- Joins a bent steel flap to its hinge pin and backs the rubber pad that presses on a fibre's covering.
- Datum: pin axis; y negative to the front, z up, flap shut.
- Pin: 2 mm, fixed in two lugs 16 mm apart. The block turns on it by 110 degrees.
- Flap: 0.76 mm sheet, 15.6 mm wide. Flat inner face at z 2.44; it bends down at the rear with its inner face at y 2.04, and at the front with its inner face at y -9.64. Inside bend radius 0.76 mm.
- Rubber pad: 14 mm wide, y -8.8 to -2.5, top face at z 1.2.
- The base below the pin is cut away to z -3.3.
- Finger loads only; 2,000 a year.

The sheet is too thin to make a good bearing, and the pad needs a flat back 1.24 mm below the sheet. One small profile does both. It has the same section along its whole 15.6 mm, so it is milled from 6061 and drilled through once for the pin.

The front is a flat web, 1.24 mm thick, that fills the gap between sheet and pad. It stops at y -8.88, where the flap's front bend begins, so it never rides up on the bend. The rear upper corner is rounded by 1 mm to stay clear of the other bend.

Round the pin is a barrel of 2 mm radius. It turns freely over the cut-away base, which is 3.3 mm below the axis. The 2.1 mm bore leaves 0.05 mm of play a side and a wall of 0.95 mm. Its length keeps the flap from twisting, with 0.2 mm to each lug.

The model, in CadQuery:

```python
"""Flap block."""

import cadquery as cq

BED_Z = 25
PLAY = 0.05
FIBRE_Z = 30
HOLDER_H = FIBRE_Z - BED_Z
FLAP_W = 15.6
FLAP_PIN = (6.5, 6.3)
FLAP_PIN_D = 2
FLAP_LUG_R = 2
FLAP_T = 0.76
FLAP_TOP = 3.2
FLAP_STEP = -10.4
FLAP_PAD_T = 2.5
BLOCK_Y, BLOCK_Z, BLOCK_R = (FLAP_STEP + 2 * FLAP_T, FLAP_LUG_R), (HOLDER_H + FLAP_PAD_T - FLAP_PIN[1], FLAP_TOP - FLAP_T), 1

(front, rear), (under, top) = BLOCK_Y, BLOCK_Z
block = (
    cq.Workplane("YZ")
    .moveTo(front, under)
    .lineTo(-rear, under)
    .lineTo(-rear, 0)
    .threePointArc((0, -FLAP_LUG_R), (rear, 0))
    .lineTo(rear, top - BLOCK_R)
    .tangentArcPoint((-BLOCK_R, BLOCK_R))
    .lineTo(front, top)
    .close()
    .moveTo(0, 0)
    .circle(FLAP_PIN_D / 2 + PLAY)
    .extrude(FLAP_W / 2, both=True)
)

result = block
```
